One bay of a yard vehicle's side skirt needs a removable cover that leaves the mains inlet open to a hand with a plug. The bay is 705 mm wide and lies between an edge channel, 530 mm above the ground, and a lower limit of 100 mm; from a centre 317.5 mm above the ground, M6 threads wait at ±335 mm across and ±190 mm up and down, and the inlet's lid, 90 mm wide and 130 mm high, is centred 235 mm to the right and 142.5 mm up, 54 mm behind the cover. A single fitter must be able to lift it off by hand, it faces rain and knocks, and the order is for ten a year.

The cover is a flat sheet of DC01, 700 x 425 x 3 mm, laser-cut and powder-coated. It leaves 5 mm to the next panel and needs no fold. It weighs about 6.3 kg, which one person can lift.

The inlet sits close under the channel, so a closed window would leave only a thin strip of sheet above it. I cut a notch open to the top edge instead, 132 mm wide and 140 mm deep. It clears the lid by 10 mm on the left, 32 on the right and 5 below, and still leaves 38 mm of sheet at the side for the screws.

Two slots of 115 x 50 mm serve as handles, 170 mm either side of the middle. The left one is 125 mm up. The right one would run into the notch there, so it sits 18 mm below the centre.

Four 7 mm holes give the M6 screws some play on a welded frame.

The part in FreeCAD (millimetres):

```python
"""Inlet panel."""

import FreeCAD as App
import Part
from FreeCAD import Vector

PANEL_W = 700
PANEL_H = 425
PANEL_T = 3
PANEL_R = 4
PANEL_HOLE = 7
PANEL_INSET = 15
PANEL_SCREW_V = 190
HAND_SLOT, HAND_U, HAND_V = (115, 50, 16), 170, 125
INLET_NOTCH, LOW_HAND_V = ((246, PANEL_H / 2), 132, 280), -18


def panel_screws(width):
    return [(s * (width / 2 - PANEL_INSET), v) for s in (-1, 1) for v in (-PANEL_SCREW_V, PANEL_SCREW_V)]


def rounded_plate(length, height, radius, centre=(0, 0)):
    u, v = centre
    plate = Part.makeBox(length, height, PANEL_T, Vector(u - length / 2, v - height / 2, 0))
    corners = [e for e in plate.Edges if e.BoundBox.ZLength > PANEL_T / 2]
    return plate.makeFillet(radius, corners)


HAND_SLOTS = [(-HAND_U, HAND_V), (HAND_U, HAND_V)]
width = PANEL_W
hand_slots = [HAND_SLOTS[0], (HAND_U, LOW_HAND_V)]
window = INLET_NOTCH

panel = rounded_plate(width, PANEL_H, PANEL_R)
cuts = [rounded_plate(*HAND_SLOT, centre=c) for c in hand_slots]
cuts.append(rounded_plate(*window[1:], 8, centre=window[0]))
for u, v in panel_screws(width):
    cuts.append(Part.makeCylinder(PANEL_HOLE / 2, PANEL_T + 2, Vector(u, v, -1)))

result = panel.cut(cuts).removeSplitter()
Part.show(result)
```
